This wheel drives the last pinion of a servo's gear train and runs close past the output shaft. Datum: the ledge on that pinion where the wheel sits; mm.

- Pinion end: 11 teeth, module 0.4, shift +0.5, turned down to 4.92 across, roots 3.8, from 0 to 2.1. The joint must carry 0.75 N m without slip or play.
- Driver: 12 teeth, module 0.3, 20 deg, shift +0.5, axis 7.95 away, face -0.3 to 2.1. Ratio 41 : 12.
- Output shaft: axis 8.8 away on the other side, 4.7 across at this level; a gear's face lies below at -0.3 and a collar above at 2.4.
- A fixed bush faces the pinion's end at 2.2.
- Speed up to 433 rpm, both directions, greased, 1,500 a year.

With 0.75 N m at a 6.15 mm pitch radius, the teeth carry 122 N. I use the whole 2.1 mm of the pinion's end as face width, which gives 58 N per mm, and harden stainless 420 to 55 HRC.

The ratio fixes 41 teeth. A profile shift of -0.5 offsets the driver's +0.5, so the centre distance stays at 7.95 mm. The tip is 12.6 mm across and passes the output shaft with 0.15 mm to spare.

A round press fit would have to carry the torque by friction on a small diameter. The hole is broached to the pinion's tooth form instead, so the flanks drive it. It is 4.9 mm across the crests, a 0.02 mm press, and opened to 4.1 mm at the roots, where it stays clear. The wheel is parted from bar, broached and hobbed. Its teeth are thinned by 0.02 mm, so that they run free without grinding after hardening.

The model, in CadQuery:

```python
"""Third wheel."""

import math
import cadquery as cq

shift = 0.5
pressure_angle = 20
backlash = 0.02


class Gear:
    def __init__(self, module, teeth, shift, tip_d, backlash=backlash):
        self.module = module
        self.teeth = teeth
        self.shift = shift
        self.tip_d = tip_d
        self.backlash = backlash


class Stub:
    def __init__(self, minor_d, major_d):
        self.minor_d = minor_d
        self.major_d = major_d


fine_wheel = Gear(0.3, 41, -shift, 12.6)
last_pinion = Gear(0.4, 11, shift, 5.5)
third_wheel_z = (6.6, 8.7)
last_stub = Stub(4.1, 4.9)


def polar(r, angle):
    return r * math.cos(angle), r * math.sin(angle)


def span(levels):
    return levels[1] - levels[0]


def flank(gear, tip_d):
    """Radius and half the tooth's angle at five points of the involute, from the base circle out."""
    alpha, pitch_r = math.radians(pressure_angle), gear.module * gear.teeth / 2
    base_r = pitch_r * math.cos(alpha)
    thickness = gear.module * (math.pi / 2 + 2 * gear.shift * math.tan(alpha)) - gear.backlash
    at_base = thickness / (2 * pitch_r) + math.tan(alpha) - alpha
    rolls = [math.sqrt(((tip_d / 2 / base_r) ** 2 - 1) * k / 4) for k in range(5)]
    return [(base_r * math.hypot(1, t), at_base - t + math.atan(t)) for t in rolls]


def root_d(gear):
    return gear.module * (gear.teeth - 2.5 + 2 * gear.shift)


def gear_outline(gear, tip_d=None):
    """Involute teeth with round roots; the first tooth points along +x."""
    tip_d, pitch = tip_d or gear.tip_d, 2 * math.pi / gear.teeth
    side = flank(gear, tip_d)
    outline = cq.Workplane("XY")
    for k in range(gear.teeth):
        turn = k * pitch
        rising = [polar(r, turn - half) for r, half in side]
        falling = [polar(r, turn + half) for r, half in reversed(side)]
        outline = (
            outline.spline(rising)
            .threePointArc(polar(tip_d / 2, turn), falling[0])
            .spline(falling)
            .threePointArc(
                polar(root_d(gear) / 2, turn + pitch / 2),
                polar(side[0][0], turn + pitch - side[0][1]),
            )
        )
    return outline.close()


def stub_hole(gear, stub, depth):
    """The broached hole that takes a pinion's stub teeth."""
    teeth = gear_outline(gear, stub.major_d).extrude(depth)
    return teeth.union(cq.Workplane("XY").circle(stub.minor_d / 2).extrude(depth))


thickness = span(third_wheel_z)
hole = stub_hole(last_pinion, last_stub, thickness)

result = gear_outline(fine_wheel).extrude(thickness).cut(hole)
```
